The camera of a small drone is put into its metal housing from above. What's needed is the piece that closes the opening afterwards, for good.

Datum: the opening's plane, which falls 13° to the rear; x from the middle, y aft along the slope from a line 17.3 behind the opening's front edge, mm.
- The housing's outline there runs through (±18.4, -17.3), (±18.7, -11.7) and (±13.3, 12.85), with walls 1.2 thick.
- In front stands a lens face, 2.6 higher than the opening's front edge. Its top corners slant in from a half width of 18.4 to 13.6. The lid must stay below the face's top edge, and its sides should lean in much as those corners do.
- Two lens units of the camera stand up through the opening, by 0.74 at most, at x = ±6.4 to ±11.6 and y = -12 to -8.7. The lid must clear them.
- Light weight: it rides on a motor-driven axis.
- Dust must stay out; -10 to 40 °C.
- 200,000 a year.

The lid carries no load, so weight, fit and looks decide. PC-ABS is less than half as dense as aluminium, and moulding gives the sloping faces at no extra cost.

Its foot follows the housing's outline. After 1 mm of upright edge the sides slope in to a crown 27.8 mm wide, much as the corners of the lens face do. At 2.3 mm high it also stays below the face's top edge.

A recess 1.2 mm deep underneath clears the two lens units by 0.46 mm, leaves a 1.1 mm roof and saves weight. The solid border around it bonds to the housing's rim, which seals out dust without screws.

Two short ribs, 1 mm deep, drop inside the side walls with 0.3 to 0.4 mm of play. They stand at the walls' slant, so they locate the lid sideways while the adhesive sets. The border is up to 2.3 mm thick, so sink marks there need watching in the first mouldings.

The model, in CadQuery:

```python
"""Camera lid."""

import math
import cadquery as cq

WALL = 1.2
CAMERA_FRONT = -17.3
LID_H = 2.3
CAMERA_PLANS = [[(10.9, CAMERA_FRONT), (13, -12.4), (12.8, 11.6)], [(12.6, CAMERA_FRONT), (17.6, -11.8), (13.2, 12)], [(18.4, CAMERA_FRONT), (18.7, -11.7), (13.3, 12.85)]]
LID_CROWN = [(13.6, CAMERA_FRONT + 0.1), (13.9, -11.7), (10, 7.8)]


def slope(height, angle):
    return abs(height) * math.tan(math.radians(angle))


def both(half):
    """The points of the right side and their mirror images, in order round the outline."""
    return [*half, *[(-x, y) for x, y in reversed(half) if x]]


def outline(points, z, blend, inset=0.0):
    """A counterclockwise polygon at z, moved in by inset, whose corners are rounded over the length blend."""
    corners = [cq.Vector(x, y, z) for x, y in points]
    turns = []
    for before, corner, after in zip(corners[-1:] + corners, corners, corners[1:] + corners[:1]):
        into, out = (corner - before).normalized(), (after - corner).normalized()
        half = math.atan2(into.cross(out).z, into.dot(out)) / 2
        inward = cq.Vector(0, 0, 1).cross(into + out).normalized()
        corner = corner + inward * (inset / math.cos(half))
        run = max(blend - inset * math.tan(half), blend / 4)
        turns.append((corner - into * run, corner + inward * (run * math.tan(half / 2)), corner + out * run))
    edges = []
    for turn, following in zip(turns, turns[1:] + turns[:1]):
        edges.append(cq.Edge.makeThreePointArc(*turn))
        edges.append(cq.Edge.makeLine(turn[2], following[0]))
    return cq.Wire.assembleEdges(edges)


def loft(*wires):
    return cq.Workplane(obj=cq.Solid.makeLoft(list(wires), True))


plan, crown = CAMERA_PLANS[-1], LID_CROWN
shoulder = [*plan[:2], (plan[2][0], plan[2][1] - 1.2)]

lid = loft(
    outline(both(plan), 0, 1.2),
    outline(both(shoulder), 1, 1.2, 0.05),
    outline(both(crown), LID_H, 1.2),
)

depth = LID_H - 1.1
cavity = loft(
    outline(both(crown), 0, 1.2, WALL - 0.1),
    outline(both(crown), depth, 1.2, WALL - 0.1 + slope(depth, 3)),
)

rib = (
    cq.Workplane("XY")
    .polyline([(15.3, -9), (16.5, -9), (14.6, 0), (13.4, 0)])
    .close()
    .extrude(-1, taper=3)
)

result = lid.cut(cavity).union(rib).union(rib.mirror("YZ"))
```
